- This part sits at the centre of a quadcopter frame, between two floor plates, and stops four removable arms from swinging sideways.
- The arms are 5.5 mm thick. Datum: frame centre, x toward the nose.
- Arm axes pass through (±15.25, ±15.25) and point outward at 55.4° to the x axis, one per quadrant.
- Each arm ends in a flat face 6.5 mm from the centre, square to its axis. An open mouth in that face, 4.47 mm wide, reaches from 1.53 mm on the nose-tail line's side of the arm axis to 2.94 mm on the other.
- M3 screws may stand at (±10, ±10).
- Two 3 mm m6 dowels at (±6.5, 0) must stay in this part when an arm is out; the floor plates slip over their ends.
- A crash loads one mouth with about 600 N sideways.
- Arms slide in and out by hand. Yearly need: 3,000.

Four mouths around one centre suggest a single block with four tongues, about 22 × 18 mm. I rout it from the arms' own 5.5 mm carbon sheet, so its thickness follows theirs.

Each tongue is 4.42 mm wide, a 0.05 mm slip fit, and 5.4 mm long. It stops 2 mm short of the nearby screw's axis, which leaves 0.5 mm to an M3 screw. Its tip has 0.6 mm radii to guide the arm on.

With 600 N at mid-length, the tongue's root sees 600 × 2.7 / 17.9 = 90 N/mm². Radii of 1.1 mm ease that corner, and a 2 mm cutter reaches them. The tongues lie at an angle to the fibres, so this strength must be proved by test.

The dowel seats are reamed 2.99 H6. That gives 0.006 to 0.018 mm of interference; laminate doesn't yield, so a heavier press could crack it. About 1.5 mm of material stands between each seat and the nearest arm face.

The part in CadQuery (millimetres):

```python
"""Arm key."""

import math
import cadquery as cq

ARM_T = 5.5
M3_HOLE = 3.2
ROOT_HOLE = 3.05  # an arm's hole and fork, close round its two screws
LEAD_IN = 0.3  # on the upper end of each pin's seat
STACK = 30.5  # flight controller and speed controller, M3
SMALL_STACK = 20  # small boards, M3
WHEELBASE = 315
MOTOR_BEARING = math.radians(54)  # from the nose, seen from the centre
MOTOR = cq.Vector(math.cos(MOTOR_BEARING), math.sin(MOTOR_BEARING)) * (WHEELBASE / 2)
ROOT = cq.Vector(STACK / 2, STACK / 2)
ARM_WAY = (MOTOR - ROOT).normalized()
ARM = cq.Plane(origin=ROOT, xDir=ARM_WAY, normal=(0, 0, 1))
KEY_REACH = 6.5  # from the centre to each shoulder that a root stops on
KEY_T = ARM_T
KEY_FILLET = 1.5
TONGUE_FILLET = 1.1
TONGUE_LEAD = 0.6
TONGUE_GAP = 2  # from its tip to the axis of a small stack's screw
ROOT_FIT = 0.05  # slip fit of a tongue in its fork, and between two roots
ROOT_PLAY = ROOT_FIT / 2
PIN_X = 6.5
PIN_PRESS = 2.99  # in the key: a light press, as the laminate doesn't yield


def mirrored(half):
    """The whole outline from its half on +y."""
    return half + [(x, -y, r) for x, y, r in reversed(half) if y]


def on_arm(x, y):
    """A point of the frame in the coordinates of the front left arm."""
    point = ARM.toLocalCoords(cq.Vector(x, y))
    return point.x, point.y


def on_frame(x, y):
    """A point of the front left arm in the coordinates of the frame."""
    point = ARM.toWorldCoords((x, y))
    return point.x, point.y


def prism(corners, height):
    """A prism on a polygon with each corner rounded to its own radius."""
    body = cq.Workplane("XY").polyline([(x, y) for x, y, _ in corners]).close().extrude(height)
    for x, y, radius in corners:
        body = body.edges(cq.selectors.NearestToPointSelector((x, y, height / 2))).fillet(radius)
    return body


PINS = [(PIN_X, 0), (-PIN_X, 0)]
SMALL_X, SMALL_Y = on_arm(SMALL_STACK / 2, SMALL_STACK / 2)
NEAR_FLANK = -ROOT_HOLE / 2
FAR_FLANK = SMALL_Y + M3_HOLE / 2
SHOULDER = KEY_REACH - ROOT.dot(ARM_WAY)

near, far, tip = NEAR_FLANK + ROOT_PLAY, FAR_FLANK - ROOT_PLAY, SMALL_X - TONGUE_GAP
tongue = [(*on_frame(SHOULDER, near), TONGUE_FILLET), (*on_frame(tip, near), TONGUE_LEAD),
          (*on_frame(tip, far), TONGUE_LEAD), (*on_frame(SHOULDER, far), TONGUE_FILLET)]
quarter = [(KEY_REACH / ARM_WAY.x, 0, KEY_FILLET), *tongue]
half = [*quarter, (0, KEY_REACH / ARM_WAY.y, KEY_FILLET), *[(-x, y, r) for x, y, r in reversed(quarter)]]
key = (
    prism(mirrored(half), KEY_T)
    .faces(">Z").workplane(origin=(0, 0, KEY_T))
    .pushPoints(PINS)
    .cskHole(PIN_PRESS, PIN_PRESS + 2 * LEAD_IN, 90)
)

result = key
```
